A massage robot has a gearbox on each side, and this part closes its outer face: 40,000 a year. Measure x along the body from its centre, y up from the floor, z outward from the middle plane, in mm. The case's rim lies at z 20.9, x ±47.6, y 21 to 54.5. Steel 1.5 mm pins need their outer ends steadied at x 0, 10.9, -10.9 and ±21.8 (y 43.5) and ±38.7 (y 41.8); they end at z 25.9, 29.3, 28.7, 30.1 and 30.1, and what turns on them reaches z 23.5, 26.8, 25.9, 28.3 and 28.3. Journals of 6.6 mm leave at (±33, 25.8), above gears reaching z 24.3, each with 1.6 N of wheel load 17 mm further out. They turn on 2 mm steel pins, seated in the case from z 15.8 to 20.9, and the wheels' 9 mm stems start at z 25.9. Case screws of 2 mm arrive at (±30.4, 51.2); a case post for a 1.7 mm screw ends at z 24.6, (-43.8, 31.6). The unit hangs on posts for 2 mm screws, topping out at y 51, x ±15.5, z 32.6. A light sensor, 4.2 mm wide, dips to y 49.2 at x 10.9.

The gears stand at two heights, so the lid does too. A hood with 1.2 mm walls covers the tall ones, its ceiling at z 28.5, just 0.2 mm above them. Flat legs, 1.1 mm thick, start at z 24.6 over the low gears and hold the journals in 6.8 mm holes.

ABS, injection moulded, is stiff enough for the wheels and takes tapping screws directly. Levered about the middle of the axle pin's seat, 1.6 N becomes at most 1.6 × 23.8 / 6.8 = 5.6 N at a journal's hole, which is only about 1 MPa on its wall. All seven pins get 1.6 mm holes, and bosses reach down to the three inner ones. Where pins end near or beyond the hood's face, local caps stand out to cover them.

Two 2 mm thick ears rest on the hanging posts, and one slide forms their cross holes. The case screws bite into 1.6 mm pilots, 6 mm deep. The skirt is cut away where the outer gears pass beneath, and a 6.4 mm notch in the top lets the sensor in. The notch edges lean 3 degrees, so the mould's halves shut on each other without scraping.

CAD program (CadQuery, mm):

```python
"""Drive lid."""

import math
import cadquery as cq

DRAFT, SEAT = 0.6, 0.03  # degrees; what a drafted seat gains at its root
LEAN = 3  # degrees, on the edges of a window at which the mould's halves shut on each other
INSIDE_R, OUTSIDE_R = 0.6, 1.8  # inner and outer radius where the thin walls meet
PILOT, CLEAR, BOSS_D = 1.6, 2.3, 4.2  # for 2 mm tapping screws
SMALL_CLEAR = 2.0
AXLE_X = 33
AXLE_Z = 25.8
MESH = 10.88
IDLER_MESH = 17.0
PIN_D = 1.5
PIN_BOSS_D = 3.32
RUN = 0.2
JOURNAL_D = 6.6


def polar(r, degrees, centre=(0, 0)):
    return centre[0] + r * math.cos(math.radians(degrees)), centre[1] + r * math.sin(math.radians(degrees))


def bearing_of(a, b):
    return math.degrees(math.atan2(b[1] - a[1], b[0] - a[0]))


def between(a, b, reach, hand=1):
    """The place that lies `reach` from both a and b: where a gear meshes with two others."""
    return polar(reach, bearing_of(a, b) + hand * math.degrees(math.acos(math.dist(a, b) / 2 / reach)), a)


ROW = 43.5
MIDDLE, BLACK, WHITE, OUTPUT = (0, ROW), (MESH, ROW), (2 * MESH, ROW), (AXLE_X, AXLE_Z)
IDLER = between(WHITE, OUTPUT, IDLER_MESH)
CASE_WALL, CASE_TOP, CASE_ARCH, CASE_END, CASE_FOOT = 1.2, 54.5, 32.9, 47.6, 21
SPLIT = 20.9
LEG_FACE = 25.7
LID_FACE = 29.7
HOOD_END = 43.3
LEG_T = 1.1
CASE_SCREW = (30.4, 51.2)
END_SCREW = (-43.8, 31.6)
EAR = (15.5, 32.6)
EAR_Y = 51
EAR_T = 2.0
GEAR_PINS = [(MIDDLE, 13.9, 12, 17.1, 23.7), (BLACK, 11.3, 18, 13.9, 27.0), ((-BLACK[0], ROW), 16.7, 12, 19.5, 26.1),
             *[((s * x, y), 18.1, 12, 21.9, 28.5) for s in (1, -1) for x, y in (WHITE, IDLER)]]


def boss(at, d, root, tip, draft=1.0):
    """A round boss along z, d across at its tip and wider by the draft toward its root."""
    wide = d / 2 + abs(tip - root) * math.tan(math.radians(draft))
    low, high = (wide, d / 2) if tip > root else (d / 2, wide)
    return cq.Workplane(obj=cq.Solid.makeCone(low, high, abs(tip - root), cq.Vector(*at, min(root, tip))))


def hole(at, d, mouth, end, lead=0.0):
    """The core of a hole up along z, with a lead-in at its mouth."""
    core = cq.Workplane("XY", origin=(*at, mouth)).circle(d / 2).extrude(end - mouth)
    if lead:
        core = core.union(boss(at, d - 0.2, mouth, mouth + lead + 0.1, 45))
    return core


def drafted(outline, root, tip, draft=DRAFT, radius=0.0):
    """Extrudes an outline from the level root up to the level tip, narrowing by the draft; the radius rounds the tip's edges."""
    solid = outline.extrude(tip - root, taper=draft)
    if radius:
        solid = solid.faces(">Z").edges().fillet(radius)
    return solid.translate((0, 0, root))


def oblong(x, y):
    return cq.Workplane("XY").moveTo(sum(x) / 2, sum(y) / 2).rect(abs(x[1] - x[0]), abs(y[1] - y[0]))


def contour(points, inset=0.0):
    """A polygon, moved in by inset."""
    outline = cq.Workplane("XY").polyline(points).close()
    if inset:
        outline = outline.offset2D(-inset, "intersection")
    return outline


def mirrored(half):
    """A whole outline, counter-clockwise, from its right half given from the top down."""
    return [(-x, y) for x, y in half] + half[::-1]


CASE = mirrored([(38, CASE_TOP), (CASE_END, 46), (CASE_END, 31.5), (36.6, CASE_FOOT), (27, CASE_FOOT), (24.1, 24), (24.1, CASE_ARCH)])
HOOD = mirrored([(38, CASE_TOP), (HOOD_END, 49.8), (HOOD_END, 35.5), (40.5, CASE_ARCH)])


def cross_holes(places, d, start, end):
    """Holes that run along y through lugs at (x, z); a slide forms them."""
    return cq.Workplane("XZ", origin=(0, start, 0)).pushPoints(places).circle(d / 2).extrude(start - end)


under, ceiling = LEG_FACE - LEG_T, LID_FACE - CASE_WALL
ear = drafted(oblong((-2.55, 2.55), (EAR_Y - SEAT, EAR_Y + EAR_T + SEAT)), ceiling + 0.5, EAR[1] + 2.5)
ear = ear.faces(">Z").edges("|Y").fillet(2)

lid = drafted(contour(HOOD), SPLIT, LID_FACE, radius=OUTSIDE_R)
lid = lid.union(drafted(contour(CASE, 0.2), under, LEG_FACE, 0))
lid = lid.edges(
    cq.selectors.BoxSelector(
        (-HOOD_END, CASE_ARCH, LEG_FACE - 0.01), (HOOD_END, CASE_TOP, LEG_FACE + 0.01), boundingbox=True
    )
).fillet(INSIDE_R)
lid = lid.cut(drafted(contour(HOOD, CASE_WALL), SPLIT, ceiling, radius=INSIDE_R))

# The idlers and output gears pass under the skirt; the light sensor dips in through the top.
for s in (1, -1):
    lid = lid.cut(drafted(oblong((s * 24, s * 70), (0, 51.7)), SPLIT, under, LEAN))
lid = lid.cut(
    drafted(oblong((BLACK[0] - 3.2, BLACK[0] + 3.2), (CASE_TOP - 3.5, CASE_TOP + 1.5)), SPLIT, ceiling, LEAN, radius=INSIDE_R)
)

for s in (1, -1):
    lid = lid.union(boss((s * CASE_SCREW[0], CASE_SCREW[1]), BOSS_D, ceiling + 0.5, SPLIT))
    lid = lid.union(ear.translate((s * EAR[0], 0, 0)))
for at, foot, length, _, start in GEAR_PINS:
    if start < ceiling:
        lid = lid.union(boss(at, PIN_BOSS_D + 0.2, ceiling + 0.5, start))
    if foot + length + 1 > LID_FACE:
        lid = lid.union(boss(at, PIN_BOSS_D + 0.4, ceiling + 0.5, foot + length + 1.1))
for at, foot, length, _, start in GEAR_PINS:
    lid = lid.cut(hole(at, PIN_D + 0.1, start, foot + length + 0.1, 0.2))
for s in (1, -1):
    lid = lid.cut(hole((s * CASE_SCREW[0], CASE_SCREW[1]), PILOT, SPLIT, SPLIT + 6, 0.2))
    lid = lid.cut(hole((s * AXLE_X, AXLE_Z), JOURNAL_D + RUN, under, LEG_FACE, 0.3))
lid = lid.cut(hole(END_SCREW, SMALL_CLEAR, under, LEG_FACE))
lid = lid.cut(cross_holes([(s * EAR[0], EAR[1]) for s in (1, -1)], CLEAR, EAR_Y - 0.2, EAR_Y + EAR_T + 0.2))

result = lid
```
